Design the fixed rail that carries both fingers of a gripper. Datum: the centre of its underside, x along the travel.

- Each finger is 18 mm wide, with its underside at z = 7.2, and runs on two rows of seven loose 4.76 mm balls at y = ±9.75, z = 10.7. With their end plates the fingers sweep from x = ±0.25 to ±59.3. Their shoulders start at z = 19.3.
- Drive: lever tips, 7.9 mm round and 8 mm thick, come up from below at x = ±25 and swing up to 8 mm each way.
- Housing, 72 x 48 mm: M5 x 20 screws at (±32, ±18.3), using 10 mm of thread; 4 mm pins at (24, -15) and (-24, 15), standing 4 mm proud.

Each finger puts in 490 N downward, 9 N m about x, or 23 N m about y. No play is allowed. Length limit 135 mm. Clean air, -10 to 60 °C. 10,000 a year.

The balls run directly on this piece. I estimate up to 2.6 GPa under the 23 N m, so it is 440C, hardened through to 58 HRC. Channel, windows and rough raceways are investment cast; the raceways are ground after hardening, which removes the distortion.

Each raceway is a gothic arch of R2.55, so a ball bears at 45 degrees and takes load up, down and sideways. The length of 119 mm just covers the fingers' sweep.

The channel is 21 mm wide with a 6.5 mm floor, 0.7 mm below the fingers. Two windows of 25 x 10 mm pass the lever tips with at least 0.5 mm to spare. The rails are 13 mm wide and 15.3 mm high, 4 mm below the shoulders. They sink the screw heads in 5.3 mm counterbores. The price is a wall of only 0.65 mm outside each counterbore, which runs out into the rail's top chamfer. The pin holes are 0.05 mm over size, so the guide can be lifted off.

The part in build123d (millimetres):

```python
"""Guide."""

import math
from build123d import *

DRILL_POINT = 140
REAMING, PILOT_PAST = 0.2, 1  # a fitted hole is drilled this much smaller and deeper
MOUTH = 0.4  # chamfer of tapped and reamed holes
QUENCH_R = 0.5  # inside corners of hardened pieces
SHAFT_X = 25
GUIDE_L, GUIDE_W, GUIDE_H = 119, 47, 15.3
GUIDE_CORNER, GUIDE_TOP_EDGE, GUIDE_EDGE = 1.6, 0.8, 0.6
CHANNEL_W, FLOOR_T, FLOOR_R = 21, 6.5, 0.8
BEVEL_W, BEVEL_ANGLE = 2.7, 30
WINDOW_L, WINDOW_W, WINDOW_R = 25, 10, 1  # for the levers
SCREW_AT = [(sx * 32, sy * 18.3) for sx in (-1, 1) for sy in (-1, 1)]
SCREW_HOLE, COUNTERBORE_D, COUNTERBORE_DEPTH = 5.5, 9.1, 5.3
PIN_D = 4
PIN_AT = [(24, -15), (-24, 15)]
PIN_HOLE, PIN_HOLE_DEPTH = PIN_D + 0.05, 5  # a slip fit in the guide
BALL_D = 4.76
BALL_Y = 9.75
BALL_Z = 10.7
POST_W = 18
ARCH_R, CONTACT_ANGLE = 2.55, 45
RACE_MOUTH, RACE_LIP = 4.8, 0.25  # width over the lips, and their chamfer, which is ground with the flanks
RACE_GAP = (CHANNEL_W - POST_W) / 2
PRELOAD = 0.003  # each finger's balls are selected this much larger than the circle between its flanks
GAUGE_D = BALL_D - PRELOAD
ARCH_SHIFT = ARCH_R - GAUGE_D / 2  # a flank's centre lies this far beyond the ball's
HANGING = (Align.CENTER, Align.CENTER, Align.MAX)


def point_length(d):
    return d / 2 / math.tan(math.radians(DRILL_POINT / 2))


def turned(profile):
    """A solid of revolution about z, from (radius, z) corners."""
    with BuildPart() as solid:
        with BuildSketch(Plane.XZ):
            Polygon(*profile, align=None)
        revolve(axis=Axis.Z)
    return solid.part


def stepped_hole(d, depth, pilot, pilot_depth, mouth=MOUTH):
    """A tapped or reamed hole down from z = 0, with its deeper pilot."""
    return turned([(0, 0), (0, -pilot_depth - point_length(pilot)), (pilot / 2, -pilot_depth), (pilot / 2, -depth),
                   (d / 2, -depth), (d / 2, -mouth), (d / 2 + mouth, 0)])


def fitted_hole(pin, d, depth):
    return stepped_hole(d, depth, pin - REAMING, depth + PILOT_PAST)


def facing(at, way):
    return Plane(origin=at, z_dir=way).location


def raceways(length, z, stock=0):
    """The room for both rows of balls: the guide takes the outer arch of each, and the finger the inner."""
    y, h = RACE_GAP / 2 + RACE_LIP, RACE_MOUTH / 2 - RACE_LIP
    with BuildSketch() as arches:
        Circle(BALL_D)
        for angle in (CONTACT_ANGLE, -CONTACT_ANGLE, 180 - CONTACT_ANGLE, 180 + CONTACT_ANGLE):
            with Locations(Vector(-ARCH_SHIFT, 0).rotate(Axis.Z, angle)):
                Circle(ARCH_R - stock, mode=Mode.INTERSECT)
        if not stock:
            Polygon((y, -h), (y, h), (0, y + h), (-y, h), (-y, -h), (0, -y - h), align=None)  # chamfers the four lips
    with BuildPart() as rows:
        with BuildSketch(Plane.YZ):
            with Locations((-BALL_Y, z), (BALL_Y, z)):
                add(arches.sketch)
        extrude(amount=length / 2, both=True)
    return rows.part


def guide_channel():
    """The guide's cast form, before raceways and holes."""
    wall, bevel_h = CHANNEL_W / 2, BEVEL_W * math.tan(math.radians(BEVEL_ANGLE))
    flank = [(wall, FLOOR_T), (wall, GUIDE_H - bevel_h), (wall + BEVEL_W, GUIDE_H)]
    with BuildPart() as block:
        with BuildSketch():
            RectangleRounded(GUIDE_L, GUIDE_W, GUIDE_CORNER)
        extrude(amount=GUIDE_H)
        chamfer(block.edges().group_by(Axis.Z)[-1], GUIDE_TOP_EDGE)
        chamfer(block.edges().group_by(Axis.Z)[0], GUIDE_EDGE)
    with BuildPart() as channel:
        with BuildSketch(Plane.YZ) as section:
            Rectangle(GUIDE_W, GUIDE_H, align=(Align.CENTER, Align.MIN))
            Polygon(*flank, *[(-y, z) for y, z in reversed(flank)], align=None, mode=Mode.SUBTRACT)
            fillet(section.vertices().filter_by_position(Axis.Y, FLOOR_T, FLOOR_T), FLOOR_R)
        extrude(amount=GUIDE_L / 2, both=True)
        chamfer([edge for end in channel.faces().filter_by(Axis.X) for edge in end.edges()], GUIDE_EDGE)
        add(block.part, mode=Mode.INTERSECT)
        with BuildSketch():
            with Locations((-SHAFT_X, 0), (SHAFT_X, 0)):
                RectangleRounded(WINDOW_L, WINDOW_W, WINDOW_R)
        extrude(amount=FLOOR_T, mode=Mode.SUBTRACT)
    return channel.part


channel, rows, pin_hole = guide_channel(), raceways(GUIDE_L, BALL_Z), fitted_hole(PIN_D, PIN_HOLE, PIN_HOLE_DEPTH)
with BuildPart() as screw_hole:
    Cylinder(COUNTERBORE_D / 2, COUNTERBORE_DEPTH, align=HANGING)
    fillet(screw_hole.edges().sort_by(Axis.Z)[0], QUENCH_R)
    Cylinder(SCREW_HOLE / 2, GUIDE_H, align=HANGING)
with BuildPart() as guide:
    add(channel)
    add(rows, mode=Mode.SUBTRACT)
    with Locations(*[(x, y, GUIDE_H) for x, y in SCREW_AT]):
        add(screw_hole.part, mode=Mode.SUBTRACT)
    with Locations(*[facing((x, y, 0), (0, 0, -1)) for x, y in PIN_AT]):
        add(pin_hole, mode=Mode.SUBTRACT)

result = guide.part
```
